This plate closes the motor of a robot's wrist joint and carries what stands behind it. Datum: its seat on the housing's stator sleeve, z positive away from the motor; angles from the wire port.

- Housing: bore Ø50 JS7; pocket Ø70.6; four M3 at radius 31.5, at 45, 135, 225 and 315°.
- Bearing: Ø26 × 5 from z −4.2, free to slide, with a 1 mm spring washer (23 N) behind it.
- Winding: Ø33 to Ø47, up to z −2.5.
- Sensor plate: at z 19.5; M3 at radius 25, at 90, 210 and 330°; Ø2 dowels at radius 20, at 90 and 330°.
- Cover posts: M3, at z 7, radius 30, at 60, 180 and 300°.
- Guide bush: Ø8 × 8, top at z 7.5, radius 19, 180°; side load 20 N.
- Leads: motor at radius 24, 270°; thermistor at radius 20, 305°; bus wires beyond 27 mm toward the port.
- 3,000 a year.

Three tall supports, three low ones and a bush boss rise from a 3 mm plate. Milled from solid, most of the block would become chips; at 3,000 a year they are die-cast in A380 with it.

The supports for the sensor plate are Ø6.5 at the foot with 1.5° of draft. Two are stretched inward by 5 mm, so screw and dowel share one pillar. The windows for the leads are cored, and one side of the disc is cut off straight for the bus wires.

The Ø50.03 spigot and the Ø26.01 bearing seat both open toward the motor, so they can be turned in one chucking and stay in line. The spigot is pressed in; the bearing has 0.01 mm of play, so the washer can push it. A 1.2 mm lip backs the washer. The seat's boss, about Ø31, reaches into the winding's Ø33 opening, which saves length.

CAD program (CadQuery, mm):

```python
"""Small rear plate."""

import math
import cadquery as cq

PITCH = {2: 0.4, 2.5: 0.45, 3: 0.5, 4: 0.7, 6: 1}
CLEAR = {2: 2.4, 2.5: 2.9, 3: 3.4, 4: 4.5, 8: 9}
PLATE_GRIP = 0.03
CENTRE_PLAY = 0.01
LEAD_IN = 0.4
DIE_STOCK = 0.4
PRELOAD_H = 1
PILLAR_H, PILLAR_D, PILLAR_DRAFT = 16.5, 6.5, 1.5
DOWEL_D = 2
DOWEL_DEPTH = 3.5
DOWEL_INSET = 5
DOWEL_ANGLES = (90, 330)
PILLAR_ANGLES = (90, 210, 330)
BRAKE_ANGLE = 180
LEAD_ANGLE = 270
GUIDE_D = 8
GUIDE_L = 8
GUIDE_TOP = 4.5
GUIDE_BOSS_D = 12
GUIDE_CORE_D = 6.4
SEAT_LIP = 1.2
SEAT_LIP_W = 2.5
SPIGOT_H = 2
PILLAR_THREAD = 6
SENSOR_ANGLE, SENSOR_HOLE = 305, 4

post_r, post_angles, pad_h = 30, (60, 180, 300), 4
stator_d = 50
bearing_d, bearing_w = 26, 5
rear_d, rear_t, boss_r, boss_angles = 70, 3, 31.5, (45, 135, 225, 315)
brake_r = 19
pillar_r, lead_r = 25, 22.5
sensor_r = 20
dowel_r = pillar_r - DOWEL_INSET


def slope(degrees):
    return math.tan(math.radians(degrees))


def polar(r, angle):
    return r * math.cos(math.radians(angle)), r * math.sin(math.radians(angle))


def circle_of(r, angles):
    """Places on a bolt circle."""
    return [polar(r, a) for a in angles]


def turned(points, centre=(0, 0)):
    """A half section of (r, z) corners, revolved about an upright axis."""
    return cq.Workplane("XZ", origin=(*centre, 0)).polyline(points).close().revolve(360, (0, 0, 0), (0, 1, 0))


def drilled(places, z, d, depth):
    """Drill cores that go down from z."""
    return cq.Workplane("XY", origin=(0, 0, z)).pushPoints(places).circle(d / 2).extrude(-depth)


# z = 0 is the face that lies on the stator sleeve. Pillars carry the encoder plate, pads the cap's posts, a boss the brake pin's guide.
r, spigot, seat = rear_d / 2, stator_d / 2 + DIE_STOCK, bearing_d / 2
low, lip = rear_t - SEAT_LIP - PRELOAD_H - bearing_w, rear_t - SEAT_LIP - DIE_STOCK
top = rear_t + PILLAR_H
lean = slope(PILLAR_DRAFT)

flat = stator_d / 2 + 2  # way for the bus wires
flat_y = math.sqrt(r**2 - flat**2)
part = (
    cq.Workplane("XY", origin=(0, 0, -DIE_STOCK))
    .moveTo(flat, -flat_y)
    .threePointArc((-r, 0), (flat, flat_y))
    .close()
    .extrude(rear_t + DIE_STOCK, taper=3)
)
part = part.union(turned([(0, low), (seat + 2.3, low), (seat + 2.6, 0), (0, 0)]))
reach = seat + 3
part = part.edges(
    cq.selectors.BoxSelector((-reach, -reach, -DIE_STOCK - 0.1), (reach, reach, -DIE_STOCK + 0.1), boundingbox=True)
).fillet(1)
part = part.union(turned([(spigot - 2.2, -SPIGOT_H), (spigot, -SPIGOT_H), (spigot + 0.2, 0), (spigot - 2.4, 0)]))

guide = polar(brake_r, BRAKE_ANGLE)
boss, core = GUIDE_BOSS_D / 2, GUIDE_CORE_D / 2
part = part.union(turned([
    (0, -SPIGOT_H), (boss - 0.7, -SPIGOT_H), (boss - 0.5, 0), (boss, rear_t),
    (boss - lean * GUIDE_TOP, rear_t + GUIDE_TOP), (0, rear_t + GUIDE_TOP),
], guide))
part = part.cut(turned([
    (0, -SPIGOT_H), (core + lean * (rear_t + SPIGOT_H), -SPIGOT_H), (core, rear_t),
    (core + lean * GUIDE_TOP, rear_t + GUIDE_TOP), (0, rear_t + GUIDE_TOP),
], guide))
part = part.cut(turned([
    (0, low), (seat - DIE_STOCK, low), (seat - 2 * DIE_STOCK, lip), (seat - SEAT_LIP_W, lip),
    (seat - SEAT_LIP_W - 0.2, rear_t), (0, rear_t),
]))

# window for the motor leads
window_h = rear_t + SPIGOT_H
grow = window_h * slope(4)
window = cq.Sketch().rect(12 + 2 * grow, 9 + 2 * grow).vertices().fillet(3 + grow)
part = part.cut(
    cq.Workplane("XY", origin=(*polar(lead_r + 1.5, LEAD_ANGLE), -SPIGOT_H))
    .placeSketch(window)
    .extrude(window_h, taper=4)
)
# and a hole for its thermistor's
part = part.cut(turned(
    [(0, -DIE_STOCK), (SENSOR_HOLE / 2 + 0.4, -DIE_STOCK), (SENSOR_HOLE / 2, rear_t), (0, rear_t)],
    polar(sensor_r, SENSOR_ANGLE),
))

for place in circle_of(post_r, post_angles):
    part = part.union(
        cq.Workplane("XY", origin=(*place, rear_t)).circle(PILLAR_D / 2).extrude(pad_h, taper=PILLAR_DRAFT)
    )
for angle in PILLAR_ANGLES:
    if angle in DOWEL_ANGLES:
        pillar = cq.Workplane("XY", origin=(*polar(pillar_r - DOWEL_INSET / 2, angle), rear_t)).slot2D(
            DOWEL_INSET + PILLAR_D, PILLAR_D, angle
        )
    else:
        pillar = cq.Workplane("XY", origin=(*polar(pillar_r, angle), rear_t)).circle(PILLAR_D / 2)
    part = part.union(pillar.extrude(PILLAR_H, taper=PILLAR_DRAFT))

# The spigot and the bearing's seat, each from its mouth.
spigot, seat = (stator_d + PLATE_GRIP) / 2, (bearing_d + CENTRE_PLAY) / 2
part = part.cut(turned([
    (spigot - LEAD_IN, -SPIGOT_H), (spigot, LEAD_IN - SPIGOT_H), (spigot, 0), (rear_d, 0), (rear_d, -SPIGOT_H),
]))
seat_top = low + bearing_w + PRELOAD_H
part = part.cut(turned([
    (0, low), (seat + LEAD_IN, low), (seat, low + LEAD_IN), (seat, seat_top), (0, seat_top),
]))

part = part.cut(drilled(circle_of(boss_r, boss_angles), rear_t, CLEAR[3], rear_t))
part = part.cut(drilled(circle_of(post_r, post_angles), rear_t + pad_h, 3, rear_t + pad_h))

# A blind thread, with its core hole two pitches deeper.
pillars = circle_of(pillar_r, PILLAR_ANGLES)
part = part.cut(drilled(pillars, top, 3, PILLAR_THREAD))
part = part.cut(drilled(pillars, top, 3 - PITCH[3], PILLAR_THREAD + 2 * PITCH[3]))

dowels = circle_of(dowel_r, DOWEL_ANGLES)
part = part.cut(drilled(dowels, top, DOWEL_D, DOWEL_DEPTH))
part = part.cut(drilled(dowels, top, DOWEL_D - 0.2, DOWEL_DEPTH + 1))

part = part.cut(drilled([guide], rear_t + GUIDE_TOP, GUIDE_D, GUIDE_L))

result = part
```
